Two equal plates, inner faces 26 mm apart, form the carriage that lays tether on a reel. 600 a year, outdoors.

Positions (x, z) from the guide rod's axis, in mm:
- Guide bush: 20 mm across, at (0, 0).
- Lead screw, 22 mm, at (41.4, -45.7); its nut is held by M4 at (28.4, -24.7) and (54.4, -24.7).
- Roller pins, M4: (-3, -43), (47, -91), (125, -113), (181, -42).
- Pinch arm's pivot, M4: (73, -52). Spring seat, M4: (87, -34), (87, -20).
- Encoder, on one plate's outside: 8.5 mm nose at (125, -98), M3 at (114, -83) and (136, -83).
- Front arm, M4: (177, -123), (209, -123). Hanger: M4 at the last roller pin, and one screwed into the plate at (181, -60).
- An upright roller, 50 mm across and 47 tall, passes through each plate's plane, centred at (193, -91).

Tether pull: 220 N.

Every fixing lies in one plane, so a flat laser-cut plate holds them all in true relation, with only threads and the bush's fit done afterwards in a jig. 5052 in 4 mm suits outdoor use and is powder coated.

If the tether doubled back round a roller, its pin would carry 440 N, half on each plate: 220 / (4 x 4) = 14 MPa at an M4 hole.

Both plates get every hole, including the encoder's, so there is one part to cut and stock.

The front edge has a mouth 49 mm high for the upright roller, with 5 mm clear behind it. Below the mouth a tongue carries the front arm, and above it a lobe carries the last roller and the hanger. The lead screw's hole is 25 mm, so only the nut touches the screw.

The model, in CadQuery:

```python
"""Carriage plate, drawn flat: x and y here are the x and z of the positions above, but with the guide rod's axis at (-175, 405). The thickness runs from z = 13 to 17."""

import math
import cadquery as cq

SPOOL_X = -385
SPOOL_Z = 250
TETHER_D = 7
WIND_CHAIN = dict(pitch=6.35, teeth=(14, 44), links=116, angle=23.5)  # 04C-1
CHAIN_SLACK = 0.4
CHEEK_Y = 13
CHEEK_OUT = 17
GUIDE_AT = (-175, 405)
METER_AT = (-50, 292)
PULLEY_AT = (6, 363)
GUIDE_ROLLERS = [(-178, 362), (-128, 314)]
ARM_PINS = [(2, 282), (34, 282)]
METER_R = 36
PINCH_R = 18
PINCH_ARM = 52
CLEAR = {2: 2.4, 2.5: 2.9, 3: 3.4, 4: 4.5, 5: 5.5, 6: 6.6, 8: 9}
BOTH = (1, -1)


def polar(r, angle):
    return r * math.cos(math.radians(angle)), r * math.sin(math.radians(angle))


def outline(workplane, points):
    """A closed wire through corners (x, y, radius)."""
    corners, ends = [cq.Vector(x, y) for x, y, _ in points], []
    for k, (_, _, r) in enumerate(points):
        here = corners[k]
        back = (corners[k - 1] - here).normalized()
        on = (corners[(k + 1) % len(points)] - here).normalized()
        half = back.getAngle(on) / 2
        reach = r / math.tan(half)
        middle = here + (back + on).normalized() * (r / math.sin(half) - r)
        ends.append([(p.x, p.y) for p in (here + back * reach, middle, here + on * reach)])
    start, middle, end = ends[0]
    wire = workplane.moveTo(*start).threePointArc(middle, end)
    for start, middle, end in ends[1:]:
        wire = wire.lineTo(*start).threePointArc(middle, end)
    return wire.close()


def chain_far(chain):
    """The position of the chain's far sprocket."""
    pitch, (n1, n2), links = chain["pitch"], chain["teeth"], chain["links"]
    r1, r2 = (pitch / 2 / math.sin(math.pi / n) for n in (n1, n2))
    apart = pitch * links / 2
    for _ in range(20):
        a = math.asin((r1 - r2) / apart)
        apart = (links - n1 * (0.5 + a / math.pi) - n2 * (0.5 - a / math.pi)) * pitch / 2 / math.cos(a)
    dx, dz = polar(apart - CHAIN_SLACK, chain["angle"])
    return SPOOL_X + dx, SPOOL_Z + dz


WIND_AT = chain_far(WIND_CHAIN)
NUT_SCREWS = [(WIND_AT[0] + s * 13, WIND_AT[1] + 21) for s in BOTH]
ROLLER_PINS = [*GUIDE_ROLLERS, METER_AT]
READER_SCREWS = [(METER_AT[0] + s * 11, METER_AT[1] + 30) for s in BOTH]
PINCH_AT = (METER_AT[0] - PINCH_ARM, METER_AT[1] + METER_R + TETHER_D + PINCH_R)  # the pinch arm's pivot
SEAT_SCREWS = [(14, 18), (14, 32)]
SEAT_HOLES = [(PINCH_AT[0] + u, PINCH_AT[1] + v) for u, v in SEAT_SCREWS]


def make_carriage_plate():
    plate = outline(
        cq.Workplane("XY", origin=(0, 0, CHEEK_Y)),
        [
            (-198, 345, 8), (-165, 299, 8), (-66, 298, 5), (-66, 274, 5), (41, 274, 3),
            (41, 290, 2), (-9, 290, 3), (-9, 339, 3), (26, 339, 3), (26, 372, 4),
            (14, 392, 4), (-90, 394, 10), (-150, 422, 10), (-198, 422, 12),
        ],
    ).extrude(CHEEK_OUT - CHEEK_Y)
    return (
        plate.faces(">Z").workplane(origin=(0, 0, CHEEK_OUT))
        .pushPoints([WIND_AT]).hole(25)
        .pushPoints([GUIDE_AT]).hole(20.1)
        .pushPoints([(METER_AT[0], METER_AT[1] + 15)]).hole(9)
        .pushPoints([*ROLLER_PINS, *ARM_PINS, *NUT_SCREWS, *SEAT_HOLES, PULLEY_AT, PINCH_AT]).hole(CLEAR[4])
        .pushPoints([(PULLEY_AT[0], PULLEY_AT[1] - 18)]).hole(4)
        .pushPoints(READER_SCREWS).hole(3)
    )


result = make_carriage_plate()
```
